- Carries cables and hoses along the back of a machine's stand, and hands them to a side tray at the left.
- Datum: chamber axis at floor level; x right, y rear, z up. Tray underside at z = 500 mm.
- It is held by a leg's face at x = −840 (y 310 to 360), and by the rear faces, at y = 265, of two 50 mm posts centred on x = ±300.
- The side tray comes from the front. It is 160 mm wide (x −840 to −680) and 50 mm high, and its floor ends at y = 271.
- Five bundles, each up to 20 mm across, must stay apart: gas, power, electron gun, signals, relief hose. Most drop in from above at x = 186 and −260, y about 370.
- Load: about 8 kg in all, estimated.
- Dry indoor air. Ten a year.

Five bundles need five lanes. At 22 mm each they take 110 mm, and with room for the folds the tray is 140 mm wide. It runs 1,165 mm, from the leg to the far side of the right post.

It is one piece of 2 mm mild steel, laser-cut and folded, so ten a year need no tooling. The longest free span is 550 mm, between the posts. A flat 2 mm sheet would sag about 14 mm there under 80 N at mid-span. The two 50 mm walls prevent that, and the front one gives the posts a face to be welded to.

For the first 160 mm the front wall is left out, with 6 mm of floor. The side tray's floor meets that edge, and cables turn the corner without crossing a wall.

Eight rows of six slots, 130 mm apart, let a tie pass down on both sides of every lane. The first row is at 200 mm, beyond the opening.

CAD program (build123d, mm):

```python
"""Rear tray. The origin is the middle of its underside's left end, which lies at (-840, 335, 500) from the brief's datum; the axes run the same way."""

from collections import namedtuple
from build123d import *

STAND_X0 = -890
BOX = 50
POST_X = 300
TRAY_H = 50
TRAY_T = 2
FOLD_R = 2.5
REAR_TRAY_W = 140
SIDE_TRAY_W = 160
TRAY_MOUTH = 6
WIDE_LANE, NARROW_LANE, TIE_SLOT, TIE_PITCH = 22, 17, (12, 4.5), 130
FIRST_TIE_X = -640
STAINLESS = "stainless steel 304L"
STEEL = "mild steel S235"
BLACK = "black paint"
CUT = Mode.SUBTRACT
PIECES = {}


def listed(entry):
    """Enters a piece in the parts list, under the name of its function."""
    def enter(make):
        folder = make.__name__.removeprefix("make_")
        words = [w.upper().replace("X", "x") if w[-1].isdigit() else w for w in folder.capitalize().split("_")]
        PIECES[" ".join(words)] = entry if "bought" in entry else {"folder": folder, **entry}
        return make
    return enter


def made(material=STAINLESS, finish="stainless", **more):
    return listed({"material": material, "finish": finish, **more})


def block(x0, x1, y0, y1, z0, z1, mode=Mode.ADD):
    with Locations(((x0 + x1) / 2, (y0 + y1) / 2, (z0 + z1) / 2)):
        Box(abs(x1 - x0), abs(y1 - y0), abs(z1 - z0), mode=mode)


def pad(length, width, radius, z0, z1, at=(0, 0), plane=Plane.XY, mode=Mode.ADD):
    """Feature: a rectangle with round corners, extruded from z0 to z1."""
    with BuildSketch(plane.offset(z0), mode=Mode.PRIVATE) as sketch:
        with Locations(at):
            RectangleRounded(length, width, radius)
    extrude(sketch.sketch, z1 - z0, dir=plane.z_dir, mode=mode)


def slot_pairs(ties):
    """Two slots for a cable tie at each (x, y, heading of the cable)."""
    with BuildSketch(mode=Mode.PRIVATE) as slots:
        with Locations(*[Pos(x, y) * Rot(0, 0, angle) for x, y, angle in ties]):
            with GridLocations(0, NARROW_LANE, 1, 2):
                SlotOverall(*TIE_SLOT)
    return slots.sketch


TRAY_X = STAND_X0 + BOX
Channel = namedtuple("Channel", "length width height mouth lanes pitch ties crossings", defaults=[()])


def tie_rows(first, length):
    return range(int(first), int(length), TIE_PITCH)


REAR_TRAY_L = POST_X + BOX / 2 - TRAY_X
REAR_TRAY = Channel(REAR_TRAY_L, REAR_TRAY_W, TRAY_H, SIDE_TRAY_W, 5, WIDE_LANE, tie_rows(FIRST_TIE_X - TRAY_X, REAR_TRAY_L))


def tie_slots(size):
    with BuildSketch(mode=Mode.PRIVATE) as slots:
        with Locations(*[(x, 0) for x in size.ties]):
            with GridLocations(0, size.pitch, 1, size.lanes + 1):
                SlotOverall(*TIE_SLOT)
        if size.crossings:
            add(slot_pairs([(x, 0, 90) for x in size.crossings]))
    return slots.sketch


def channel(size):
    """Folded sheet along x. For the length of its mouth it has no wall toward -y."""
    length, width, height, mouth = size[:4]
    with BuildPart() as part:
        pad(width, 2 * height, FOLD_R + TRAY_T, 0, length, (0, height), Plane.YZ)
        pad(width - 2 * TRAY_T, 2 * (height - TRAY_T), FOLD_R, 0, length, (0, height), Plane.YZ, CUT)
        block(0, length, -width, width, height, 2 * height, CUT)
        if mouth:
            block(0, mouth, -width, TRAY_MOUTH - width / 2, 0, height, CUT)
        extrude(tie_slots(size), TRAY_T, mode=CUT)
    return part.part


@made(STEEL, BLACK)
def make_rear_tray():
    return channel(REAR_TRAY)


result = make_rear_tray()
```
